We need a vibration mount for a 60 mm fan of about 0.1 kg that runs at 13,000 rpm. Eight of them carry each fan, four at each end, and a module has two fans: 1.6 million a year.

Take z = 0 at the fan's face, positive into the fan. The mount sits in a 4.5 mm hole through a flange 2.8 mm thick at that point. Facing it, a fixed boss 6.8 mm across ends at z = -1.8. From the boss rises a peg, 2.8 mm in diameter for the first 0.4 mm, then tapering from 2.0 to 1.8 mm up to z = 2.6. On the rim of one boss in each module stands a fixed ring, 5.8 mm inside and 7.7 mm outside, which ends at z = -1.2. The mount must stay in the fan while the fan is handled, and the fan must not rattle between its two sets of bosses. Full-speed unbalance, at 217 Hz, should not reach the bosses. Air is at up to 45 °C for five years.

To isolate at 217 Hz, the fan's resonance must lie below 217 / √2 = 153 Hz. That calls for soft rubber and a short free length that can sway. I use EPDM of 30 Shore A, compression moulded.

The mount is a grommet. A 6.2 mm collar rests on the fan's face, and a 5.3 mm bead snaps through the hole to hold it there. Beyond the collar a tube foot, 4.5 mm outside and 2.8 inside, reaches to z = -2.1. The boss squeezes it by 0.3 mm, which takes up the play. Where the ring stands, it is drawn 0.65 mm clear of the foot all round and 0.4 mm clear of the collar.

The bore fits only the wide root of the peg. Round the thin tip it leaves 0.4 to 0.5 mm, so the tip meets the rubber only in a shock. The wall is 0.85 mm, thick enough to mould, and the bead is small enough to strip out of the cavity. Estimated resonances are 50 Hz across and 110 Hz along the axis, to be measured.

CAD program (CadQuery, mm):

```python
"""Rubber mount. A grommet, buttoned into a fan's corner hole; z = 0 is the fan's face."""

import math
import cadquery as cq

DRAFT = 0.5
GAP = 0.1
FAN_Z = 5
BOSS_Z = 3.2
PEG_D = 2.8
COLLAR_D, COLLAR_T, BEAD_D, BEAD_H, SQUEEZE = 6.2, 0.8, 5.3, 1.2, 0.3  # drawn at its free length
HOLE_PITCH = 50
HOLE_D = 4.5
FLANGE = 3
SLOPE = math.tan(math.radians(DRAFT))


def turned(points):
    """A solid about Z from (radius, height) points."""
    return cq.Workplane("XZ").polyline(points).close().revolve(360, (0, 0, 0), (0, 1, 0))


bore, r, foot = PEG_D / 2, HOLE_D / 2, BOSS_Z - FAN_Z - SQUEEZE
neck = FLANGE - HOLE_PITCH / 2 * SLOPE + GAP / 2

result = turned([(bore, foot), (r, foot), (r, -COLLAR_T), (COLLAR_D / 2, -COLLAR_T), (COLLAR_D / 2, 0), (r, 0), (r, neck),
                 (BEAD_D / 2, neck), (BEAD_D / 2, neck + 0.3), (r - 2 * GAP, neck + BEAD_H), (bore, neck + BEAD_H)])
```
